A drone's wing is held on its body by three M5 × 20 cap screws, put in from above. Design the piece that each screw passes through in the wing.

- The wing's core at the bolts is a printed nylon block between 1 mm plastic skins. The piece goes into the block from above, before the top skin is bonded on.
- Below, it stands on a nylon boss with an M5 insert 9 mm long, flush with the boss's top. At least 7 mm of thread must engage.
- The screw's head is 8.5 mm across.
- About 6 kg hangs under the wing. At 4 g that is 235 N; assume that one screw may take it all.
- The wing and the booms on it weigh about 4 kg. The wing's underside clears the drone's body by 0.7 mm, so on the ground this weight rests on the three pieces.
- The wing comes off for service, so the screw is tightened many times.
- 360 a year.

Repeated tightening would crush nylon under a screw head, so the clamp force should run through metal from head to boss. A plain aluminium bush does that, and at this size it is turned from bar in one set-up.

Its length is 12.5 mm, which leaves 7.5 mm of a 20 mm screw in the insert. The bore is 5.5 mm for M5 and the body 11 mm across.

A bush held only by glue would hang the body on its bond. So the top carries a flange, 14 mm across and 1.5 mm thick, which the screw draws down on the block. With a body hole of 11.2 mm the flange has about 55 mm² to bear on, and 235 N gives 4.3 MPa, which nylon carries. The potting then carries none of this pull. It keeps the bush in place while the wing is off, and on the ground it holds the wing up, as nothing else stops the block from sliding down the bush. Where the wing is thinnest, at the rear screws, the block surrounds only about 3.6 mm of the bush below its flange, which gives 124 mm² of bond. If one bush took the wing's 4 kg in a landing at 10 g, 392 N, that would be 3.2 MPa, which epoxy carries on roughened faces. A 0.4 mm chamfer at the lower end helps it into its hole.

CAD program (CadQuery, mm):

```python
"""Wing hardpoint."""

import cadquery as cq

HARDPOINT_D, HARDPOINT_Z, HARDPOINT_FLANGE, HARDPOINT_BORES = 11, (-11.5, 1), (14, 1.5), {"wing": 5.5, "boom": 4.5}

bore = HARDPOINT_BORES["wing"]

r, h = HARDPOINT_D / 2, HARDPOINT_Z[1] - HARDPOINT_Z[0]
rim, under = HARDPOINT_FLANGE[0] / 2, h - HARDPOINT_FLANGE[1]

result = (
    cq.Workplane("XY")
    .circle(r)
    .extrude(h)
    .faces("<Z")
    .chamfer(0.4)
    .union(cq.Workplane("XY").workplane(offset=under).circle(rim).extrude(HARDPOINT_FLANGE[1]))
    .faces(">Z")
    .workplane()
    .hole(bore)
)
```
